A servo's output: driven teeth below, horn spline on top. Heights start at the driving pinion's underside.

That pinion has 11 teeth, module 0.6, 20°, profile shift 0.1, tip diameter 8.1 mm, is 4.95 mm long and sits 11.2 mm away; the step is 26:11. On its axis a 15.2 mm wheel turns from 4.95 to 8.2 mm. Our gear runs on a fixed 5.6 mm boss that ends at 2.95 mm. Through it comes a potentiometer's 3 mm shaft, flatted to 2.2 mm, up to 5.75 mm; it must turn without slack. A ball bearing, 6 mm bore, lies from 8.45 to 11.45 mm and has to slide off by hand.

Horns need 25 teeth, 5.9 mm across, up to 15.95 mm, and a 2.6 mm self-tapping screw. Case stops, from 5 mm radius outward and 4.95 mm up, have faces 1.2 mm beyond the radii at ±95°, counted from the side away from the pinion; the shaft's flat faces that side at mid-travel.

Stall is 0.59 N m, with 59 N sideways at the top. 100,000 a year.

Teeth, stop lug, bearing seat and spline all carry the full 0.59 N m, so they are one moulding in glass-filled nylon with no joint between them. The tooth roots see an estimated 83 MPa, against about 110 for the moist material, so a stall must be brief. Across the spline's root, 5.3 mm with a 2.2 mm screw hole, the twist gives about 21 MPa. The 59 N, 4 mm above the spline's foot, adds about 17 MPa of bending; together they count as about 40 MPa.

The 26-tooth wheel is 4.7 mm thick. Above it the neck narrows to 6.5 mm and clears the neighbouring wheel by at least 0.21 mm. The bearing seat is 5.96 mm, a slip fit, and the spline is smaller still, so the bearing lifts off over it.

Underneath, a 5.69 mm bore runs on the boss. Four round ribs grip the flatted shaft by 0.08 mm and take up all slack. A ring-shaped hollow, 3.2 mm deep, keeps the walls even.

The lug is 2.4 mm wide and reaches 6.8 mm, which puts 100 N on about 5 mm² at the stops.

CAD program (build123d, mm):

```python
"""Output gear, built with its underside at z = 0. BOARD_Z, the heights worked out from it and SPLINE_TOP count from the servo's underside."""

from collections import namedtuple
from math import acos, cos, pi, radians, sin, tan
from build123d import *

DRAFT = 1.0
DEEP_DRAFT = 0.5
LEAD_IN = 0.3
INSIDE_R = 0.4
Stage = namedtuple("Stage", "module pinion wheel centres angle shift backlash pinion_tip wheel_tip")
STAGE_4 = Stage(0.6, 11, 26, 11.2, 20.0, 0.1, 0.03, 8.1, 16.6)
TIP_CLEARANCE = 0.25  # modules
FACE_1, FACE_2, FACE_3, FACE_4 = 1.0, 1.5, 3.25, 4.7
WHEEL_GAP = 0.25
SHUT_IN_PLAY = 0.15
BOARD_Z = 2.5
BOARD_T = 0.8
MOTOR_L = 18.0
DECK_T = 1.0
BOARD_TOP = BOARD_Z + BOARD_T
DECK_Z = BOARD_TOP + MOTOR_L
DECK_TOP = DECK_Z + DECK_T
GEAR_1_Z = DECK_TOP + WHEEL_GAP
GEAR_2_Z = GEAR_1_Z + FACE_1 + WHEEL_GAP
OUT_Z = GEAR_2_Z + FACE_2 + WHEEL_GAP  # underside of the output gear and of its driving pinion
WHEEL_3_Z = OUT_Z + FACE_4 + WHEEL_GAP
HUB_TOP = WHEEL_3_Z + FACE_3
BEARING_Z = HUB_TOP + WHEEL_GAP
SLIP_PLAY = 0.04  # of the output gear in its ball bearing
BEARING_BORE = 6.0
BEARING_W = 3.0
CRUSH_RELIEF = 0.12
JOURNAL_D, JOURNAL_L, JOURNAL_PLAY = 5.6, 3.0, 0.09  # fixed boss that takes the output gear's side load and thrust
NECK_D, CORE_IN_D, CORE_OUT_D, CORE_DEPTH = 6.5, 8.2, 11.2, 3.2  # output gear
LUG_W = 2.4
LUG_R = 6.8
LUG_H = 3.0
SPLINE_TEETH, SPLINE_D, SPLINE_ROOT_D, SPLINE_L, SPLINE_TOP, SPLINE_CHAMFER = 25, 5.9, 5.3, 4.0, 41.5, 0.15
HORN_HOLE_D, HORN_HOLE_L = 2.2, 8.0
POT_SHAFT_D = 3.0
POT_FLAT = 2.2
POT_SOCKET_L, POT_GRIP, POT_RIB_R = 3.3, 0.08, 0.4  # the output gear slides on by hand, and clears the shaft's end
UNDER_PLANE = (Align.CENTER, Align.CENTER, Align.MAX)


def level(z):
    return Plane.XY.offset(z)


def slope(angle):
    return tan(radians(angle))


def gear_plan(z, stage, wheel, facing):
    """Involute teeth joined by one full radius at the root. A pinion points a tooth, and a wheel a gap, toward the angle facing."""
    def involute(angle):
        return tan(angle) - angle

    def polar(r, angle):
        return r * cos(angle), r * sin(angle)

    all_teeth, cutting = stage.pinion + stage.wheel, radians(stage.angle)
    working = acos(stage.module * all_teeth / 2 * cos(cutting) / stage.centres)
    teeth, tip_d, mate_d = (stage.wheel, stage.wheel_tip, stage.pinion_tip) if wheel else (stage.pinion, stage.pinion_tip, stage.wheel_tip)
    step, base_r, tip_r = 2 * pi / teeth, stage.module * teeth / 2 * cos(cutting), tip_d / 2
    root_r = stage.centres - mate_d / 2 - TIP_CLEARANCE * stage.module
    on_pitch = (pi / 2 + 2 * stage.shift * tan(cutting)) / stage.pinion + involute(cutting) - involute(working)
    if wheel:
        on_pitch = (pi - stage.pinion * on_pitch - stage.backlash * all_teeth / (2 * stage.centres)) / stage.wheel

    def roll(r):
        return acos(min(base_r / r, 1))

    def half_angle(r):
        return on_pitch + involute(working) - involute(roll(r))

    def root_bottom(r):
        """How deep the radius reaches that is tangent to both flanks at r."""
        half_gap = step / 2 - half_angle(r)
        return r * cos(half_gap) - r * sin(half_gap) * tan(pi / 4 - (half_gap + roll(r)) / 2)

    form_r = min((root_r + stage.module * k / 500 for k in range(500)), key=lambda r: abs(root_bottom(r) - root_r))
    start_r = max(base_r, form_r)
    radii = [start_r + (tip_r - start_r) * (k / 4) ** 1.5 for k in range(5)]
    edges = []
    for k in range(teeth):
        middle = radians(facing) + step * (k + wheel / 2)
        for side in (-1, 1):
            edges.append(Edge.make_spline([Vector(polar(r, middle + side * half_angle(r))) for r in radii]))
            if form_r < base_r:
                edges.append(Edge.make_line(*[polar(r, middle + side * half_angle(r)) for r in (form_r, base_r)]))
        edges.append(Edge.make_three_point_arc(*[polar(tip_r, middle + side * half_angle(tip_r)) for side in (-1, 0, 1)]))
        edges.append(Edge.make_three_point_arc(polar(form_r, middle + half_angle(form_r)), polar(root_r, middle + step / 2),
                                               polar(form_r, middle + step - half_angle(form_r))))
    with BuildSketch(level(z)) as plan:
        make_face(edges)
    return plan.sketch


def serration(z, teeth, tip_d, root_d):
    """Straight V teeth with small lands, one of them toward +Y."""
    tooth = [(root_d, -0.42), (tip_d, -0.12), (tip_d, 0.12), (root_d, 0.42)]  # diameter, share of a pitch
    corners = [(d / 2, 2 * pi * (k + share) / teeth) for k in range(teeth) for d, share in tooth]
    with BuildSketch(level(z)) as plan:
        Polygon(*[(-r * sin(a), r * cos(a)) for r, a in corners], align=None)
    return plan.sketch


def turned(*points):
    """Half a section through the Z axis, as (radius, height) points."""
    with BuildSketch(Plane.XZ) as half:
        with BuildLine():
            Polyline(*points, close=True)
        make_face()
    return half.sketch


def bore(diameter, mouth, end, lead_in=LEAD_IN):
    """Half the section of a hole from its chamfered mouth to its end."""
    r, way = diameter / 2, 1 if end > mouth else -1
    return turned((0, mouth), (r + lead_in, mouth), (r, mouth + way * lead_in), (r, end), (0, end))


def hub(foot, top, diameter, root_r):
    """Half the section of a drafted hub with a rounded root."""
    r = diameter / 2 + (top - foot - root_r) * slope(DRAFT)
    with BuildSketch(Plane.XZ) as half:
        with BuildLine():
            Polyline((r + root_r, foot), (0, foot), (0, top), (diameter / 2, top), (r, foot + root_r))
            RadiusArc((r + root_r, foot), (r, foot + root_r), root_r)
        make_face()
    return half.sketch


def output_gear_room():
    """The hollows in the output gear's underside."""
    with BuildPart() as room:
        revolve(turned((CORE_IN_D / 2, 0), (CORE_OUT_D / 2, 0), (CORE_OUT_D / 2 - 0.15, CORE_DEPTH), (CORE_IN_D / 2 + 0.15, CORE_DEPTH)))
        fillet(room.edges().filter_by(GeomType.CIRCLE).group_by(Axis.Z)[-1], INSIDE_R)
        revolve(bore(JOURNAL_D + JOURNAL_PLAY, 0, JOURNAL_L))  # runs on the fixed boss
        with BuildSketch(level(JOURNAL_L)):  # flatted socket; four round ribs turn the potentiometer without lost motion
            flat_y, stand_off = POT_FLAT - POT_SHAFT_D / 2, POT_RIB_R - POT_GRIP / 2
            Circle(POT_SHAFT_D / 2 + CRUSH_RELIEF)
            with Locations((0, flat_y + CRUSH_RELIEF)):
                Rectangle(2 * POT_SHAFT_D, POT_SHAFT_D, align=(Align.CENTER, Align.MIN), mode=Mode.SUBTRACT)
            with Locations((0, flat_y + stand_off)):
                with GridLocations(0.6 * POT_SHAFT_D, 0, 2, 1):
                    Circle(POT_RIB_R, mode=Mode.SUBTRACT)
            with PolarLocations(POT_SHAFT_D / 2 + stand_off, 2, start_angle=-135, angular_range=180):
                Circle(POT_RIB_R, mode=Mode.SUBTRACT)
        extrude(amount=POT_SOCKET_L)
    return room.part


room, shoulder, top = output_gear_room(), BEARING_Z - SHUT_IN_PLAY - OUT_Z, SPLINE_TOP - OUT_Z
foot = top - SPLINE_L
with BuildPart() as spline:
    extrude(serration(foot, SPLINE_TEETH, SPLINE_D, SPLINE_ROOT_D), SPLINE_L, taper=DEEP_DRAFT)
    tip_r = SPLINE_D / 2 - SPLINE_CHAMFER
    revolve(turned((tip_r, top), (tip_r + 1, top - 1), (tip_r + 1, top)), mode=Mode.SUBTRACT)
with BuildPart() as gear:
    extrude(gear_plan(0, STAGE_4, True, -90), FACE_4, dir=(0, 0, 1))
    revolve(hub(FACE_4, shoulder, NECK_D, INSIDE_R))
    seat_r = (BEARING_BORE - SLIP_PLAY) / 2  # the bearing slides on
    revolve(turned((0, shoulder), (seat_r, shoulder), (seat_r, shoulder + BEARING_W), (SPLINE_D / 2 + 0.01, foot), (0, foot)))
    add(spline.part)
    with Locations((0, 0, FACE_4)):  # stop lug
        Box(LUG_W, LUG_R, LUG_H, align=(Align.CENTER, Align.MIN, Align.MIN))
    with Locations((0, 0, top)):
        Cone(HORN_HOLE_D / 2 - HORN_HOLE_L * slope(DEEP_DRAFT), HORN_HOLE_D / 2, HORN_HOLE_L, align=UNDER_PLANE, mode=Mode.SUBTRACT)
    add(room, mode=Mode.SUBTRACT)

result = gear.part
```
